This is the lower half of a flexible coupling on a tank aerator's impeller shaft. It also carries the shaft's thrust.

Datum: the top face of a plastic bush, z = 0, 18 mm across, with an 8 mm bore and three grooves 2 mm wide. Your part runs on that face in water with 12 N of thrust, at up to 120 rpm. The shaft is 7.85 mm across, ends at z = 11 and has a 3 mm cross hole at z = 4.5.

Above lies a rubber disc, 5 mm thick. Two of its 6.8 mm holes, opposite each other on a 36 mm circle, are yours. It has to be clamped there to 4 mm, with its underside at z = 15.5, and must stay clear of your part elsewhere. The upper half's arms begin at z = 22, with its own two pegs a quarter turn from yours, and a 64 mm bore surrounds everything.

Peak torque is 2.6 N m. Quantity: 100 a year.

The part takes torque from two points of the disc and thrust from the shaft, always wet. I mill it in one piece from 316 flat bar, so there is no joint to loosen or corrode.

A 16 mm hub, 13 mm long, stands on the bush. Less chamfers and grooves it bears on about 100 mm², so 12 N is 0.12 MPa. Its bore stops 0.5 mm above the shaft's end, so the cross hole alone sets the height. A 3 mm pin carries 2.6 N m as 330 N on each side, or 47 MPa. A 6 mm hole passes through the floor.

Two arms, 11 mm wide and 4 mm thick, reach out to the 36 mm circle. On each, a 2.5 mm pad lifts the rubber clear of the arm. A 7 mm peg, 4 mm high, fills the rubber's hole and stops the clamping washer at the right squeeze. The pegs are tapped M4.

The model, in CadQuery:

```python
"""Coupling. The lower half, pinned to the shaft. Its hub runs on the bush.

Drawn upside down: z = 0 is the arms' face towards the rubber, 13 mm above the bush, and the hub's end at z = 13 is what runs on the bush.
"""

import math
import cadquery as cq

FLOAT_H = 38
WELL_FLOOR = 3
TUBE_FLANGE_T = 3
BUSH_FLANGE_T = 2.5
DISC_T = 2
STUD_L = 21
PLATE_T = 3
EDGE = 0.4
OUTPUT_L = 32
SHAFT_D = 8
PIN_AT = 6.5
FLOOR_GAP = 0.5  # between each end of the shaft and the floor of its bore, so that the pin holes can line up
PIN_D = 3
YOKE_D, YOKE_L, YOKE_FLOOR, YOKE_DRAIN = 16, 13, 1.5, 6
YOKE_ARM_W, YOKE_ARM_T, YOKE_BLEND = 11, 4, 5
YOKE_HOLE_AT = YOKE_FLOOR + FLOOR_GAP + PIN_AT
PEG_D, PEG_H, PEG_PCD = 7, 4, 36  # two on each yoke: they bush the rubber's holes and set its squeeze
DECK_Z = 230
KEEL_Z = DECK_Z - FLOAT_H
TUBE_Z = KEEL_Z + WELL_FLOOR
STUD_Z = DECK_Z + DISC_T
LOWER_Z = STUD_Z + STUD_L
FACE_Z = LOWER_Z + PLATE_T
DRIVE_YOKE_Z = FACE_Z - OUTPUT_L - YOKE_FLOOR
COUPLING_Z = TUBE_Z + TUBE_FLANGE_T + BUSH_FLANGE_T + YOKE_L
PAD_H = (DRIVE_YOKE_Z - COUPLING_Z - PEG_H) / 2  # under each peg: it holds the rubber clear of the yoke

PEG_PLACES = [(PEG_PCD / 2, 0), (-PEG_PCD / 2, 0)]


def rims(part, *levels):
    """The circular edges of a turned piece at these (diameter, height) pairs."""
    return part.edges("%CIRCLE").filter(
        lambda e: any(abs(2 * e.radius() - d) < 1e-4 and abs(e.Center().z - z) < 1e-4 for d, z in levels)
    )


def yoke_arms():
    return (
        cq.Workplane("XY")
        .circle(YOKE_D / 2)
        .extrude(YOKE_ARM_T)
        .union(cq.Workplane("XY").slot2D(PEG_PCD + YOKE_ARM_W, YOKE_ARM_W).extrude(YOKE_ARM_T))
        .edges("|Z")
        .filter(lambda e: abs(math.hypot(e.Center().x, e.Center().y) - YOKE_D / 2) < 0.01)
        .fillet(YOKE_BLEND)
    )


def yoke_body():
    """A hub with two arms along x, and a tapped peg on a pad under each. The floor of its bore stops a shaft that is pushed in."""
    hub = cq.Workplane("XY").circle(YOKE_D / 2).extrude(YOKE_L)
    pads = cq.Workplane("XY").pushPoints(PEG_PLACES).circle(YOKE_ARM_W / 2).extrude(-PAD_H)
    pegs = cq.Workplane("XY").pushPoints(PEG_PLACES).circle(PEG_D / 2).extrude(-PAD_H - PEG_H)
    yoke = (
        yoke_arms()
        .union(hub)
        .union(pads)
        .union(pegs)
        .faces(">Z")
        .workplane(origin=(0, 0, YOKE_L))
        .cboreHole(YOKE_DRAIN, SHAFT_D, YOKE_L - YOKE_FLOOR)
        .copyWorkplane(cq.Workplane("XY", origin=(0, 0, YOKE_ARM_T)))
        .pushPoints(PEG_PLACES)
        .hole(4)
    )
    return rims(yoke, (YOKE_D, YOKE_L), (SHAFT_D, YOKE_L), (PEG_D, -PAD_H - PEG_H)).chamfer(EDGE)


body = yoke_body()
pin_hole = cq.Workplane("XZ", origin=(0, 0, YOKE_HOLE_AT)).circle(PIN_D / 2).extrude(YOKE_D, both=True)

result = body.cut(pin_hole)
```
